The hub of a robot's drive wheel carries the wheel's bearings, holds the reducer and turns in a swing arm. The reducer's flange face is the datum; distances run toward the wheel.

- Reducer: 50 mm pilot, 3 mm long; four M5 screws on a 70 mm circle; 60 N m peak.
- Carrier plate: 84.4 mm bore, from 4 to 13.5 mm, with six M6 threads on a 100 mm circle. It takes the torque.
- Two 6205 bearings (25 × 52 × 15) start at 20 and 50 mm. A 35 × 52 × 7 seal starts at 69.5 mm.
- The arm's two plastic bushes, 70 mm nominal bore, have their outer thrust faces at 21.6 and 70.6 mm. The hub may not slide out of them.
- The tyre's middle is at 95 mm: 650 N upward, 200 N sideways.
- Spray outside, grease inside. 240 a year.

Bearings, seal and reducer must share one axis, so the housing is turned from 6061-T6, with both bearing seats, the seal's seat and the clip grooves cut in one chucking. Anodising protects it. The reducer's pilot bore and flange face are on the other end, so they are cut in a second chucking, with the bearing bore trued to run within 0.02 mm.

The bearing bore is 51.98 mm, a light press. It runs straight from a shoulder at 20 mm to the open end, so both bearings and the seal go in from the wheel's side. A groove at 65 mm takes the circlip that keeps the bearings in.

Outside, a 69.94 mm journal runs in the bushes. A second groove, at 70.7 mm, takes the clip that holds the hub in the arm. The two grooves are offset along the axis, which leaves about 7.5 mm of wall at each.

An 84 mm spigot centres the hub in the carrier plate to within 0.2 mm, and a 116 × 8 mm flange bolts against it. At 60 N m each of the six screws sees 60 / 0.05 / 6 = 200 N. The reducer's four M5 threads are blind.

CAD program (build123d, mm):

```python
"""Hub housing. z is the distance from the robot's middle: the reducer's flange face lies at z = 236, and the wheel is toward +z."""

import math
from collections import namedtuple
from functools import cache
from build123d import *

PLATE_T = 9.53
HUB_PLATE_X = 240
RUNNING = 0.06
Bush = namedtuple("Bush", "bore outside length flange flange_t over")  # pressed into an H7 seat, its bore is at least so much over size (ISO 286 E10)
HUB_BUSH = Bush(70, 75, 20, 83, 2, 0.06)
HUB_BOSS_L = 45
HUB_FLOAT = 0.1
ARM_CLIP_GROOVE = (67, 2.65)
HUB_X, HUB_SPIGOT, HUB_FLANGE, HUB_FLANGE_T, HUB_PCD, HUB_D = (236, 313), 84, 116, 8, 100, HUB_BUSH.bore - RUNNING
HUB_BEARING_X = (256, 286)
MOTOR_PILOT = 50
MOTOR_PCD = 70
PITCH = {3: 0.5, 4: 0.7, 5: 0.8, 6: 1, 8: 1.25}
THREAD_DEPTH = {3: 7, 4: 9, 5: 13, 6: 16, 8: 16}  # of blind holes
CLEAR = {3: 3.4, 4: 4.5, 5: 5.5, 6: 6.6, 8: 9}
B6205 = (25, 33.6, 52, 15)
BORE_CLIP_GROOVE = (55, 2.15)
PRESS = 0.02
UP = (Align.CENTER, Align.CENTER, Align.MIN)


def polar(r, angle):
    return r * math.cos(math.radians(angle)), r * math.sin(math.radians(angle))


def outline(points, radius=0):
    """A polygon, its corners rounded."""
    with BuildSketch() as sketch:
        with BuildLine():
            Polyline(*points, close=True)
        make_face()
        if radius:
            fillet(sketch.vertices(), radius)
    return sketch.sketch if sketch.face().normal_at().Z > 0 else Sketch([-sketch.face()])


def seat(point, out, across=None):
    """A place at that point whose z axis points along out."""
    return Plane(point, x_dir=across, z_dir=out).location


def circle_of(r, count, first=0):
    return [polar(r, first + 360 * k / count) for k in range(count)]


def turned(section):
    """A section of (radius, z) corners, revolved about z."""
    return revolve(Plane.XZ * outline(section), Axis.Z, mode=Mode.PRIVATE)


def groove(d, z):
    return turned([(d / 2, z[0]), (d, z[0]), (d, z[1]), (d / 2, z[1])])


@cache
def blind_thread(d):
    """A tapped blind hole below z = 0, with its core hole and the drill's point."""
    depth = THREAD_DEPTH[d]
    core, drilled = round(d - PITCH[d] + 0.01, 1) / 2, depth + 2.5 * PITCH[d]
    return turned([(0, 0.1), (0, -drilled - 0.6 * core), (core, -drilled), (core, -depth), (d / 2, -depth), (d / 2, 0.1)])


@cache
def drill(d, depth, above=0):
    """A flat-bottomed hole below z = 0."""
    return Solid.make_cylinder(d / 2, depth + above, Plane.XY.offset(-depth))


HUB_CLIP_X = HUB_BEARING_X[1] + B6205[3]
HUB_FLANGE_X = (HUB_PLATE_X + PLATE_T, HUB_PLATE_X + PLATE_T + HUB_FLANGE_T)
HUB_BOSS_X = HUB_FLANGE_X[1] + HUB_FLOAT + HUB_BUSH.flange_t
ARM_CLIP_X = HUB_BOSS_X + HUB_BOSS_L + HUB_BUSH.flange_t + HUB_FLOAT


def hub_section():
    (a, b), (f, g), bore, pilot = HUB_X, HUB_FLANGE_X, (B6205[2] - PRESS) / 2, MOTOR_PILOT / 2
    return [(pilot + 0.5, a), (HUB_SPIGOT / 2 - 1, a), (HUB_SPIGOT / 2, a + 1), (HUB_SPIGOT / 2, f), (HUB_FLANGE / 2, f), (HUB_FLANGE / 2, g), (HUB_D / 2, g), (HUB_D / 2, b - 1), (HUB_D / 2 - 1, b),
            (bore + 0.5, b), (bore, b - 0.5), (bore, HUB_BEARING_X[0]), (22, HUB_BEARING_X[0]), (22, a + 4), (pilot, a + 4), (pilot, a + 0.5)]


with BuildPart() as hub:
    add(turned(hub_section()))
    add(groove(ARM_CLIP_GROOVE[0], (ARM_CLIP_X, ARM_CLIP_X + ARM_CLIP_GROOVE[1])), mode=Mode.SUBTRACT)
    with Locations((0, 0, HUB_CLIP_X)):
        Cylinder(BORE_CLIP_GROOVE[0] / 2, BORE_CLIP_GROOVE[1], align=UP, mode=Mode.SUBTRACT)
    with Locations([(x, y, HUB_FLANGE_X[1]) for x, y in circle_of(HUB_PCD / 2, 6, 30)]):
        add(drill(CLEAR[6], HUB_FLANGE_T), mode=Mode.SUBTRACT)
    with Locations([seat((x, y, HUB_X[0]), (0, 0, -1)) for x, y in circle_of(MOTOR_PCD / 2, 4, 45)]):
        add(blind_thread(5), mode=Mode.SUBTRACT)

result = hub.part
```
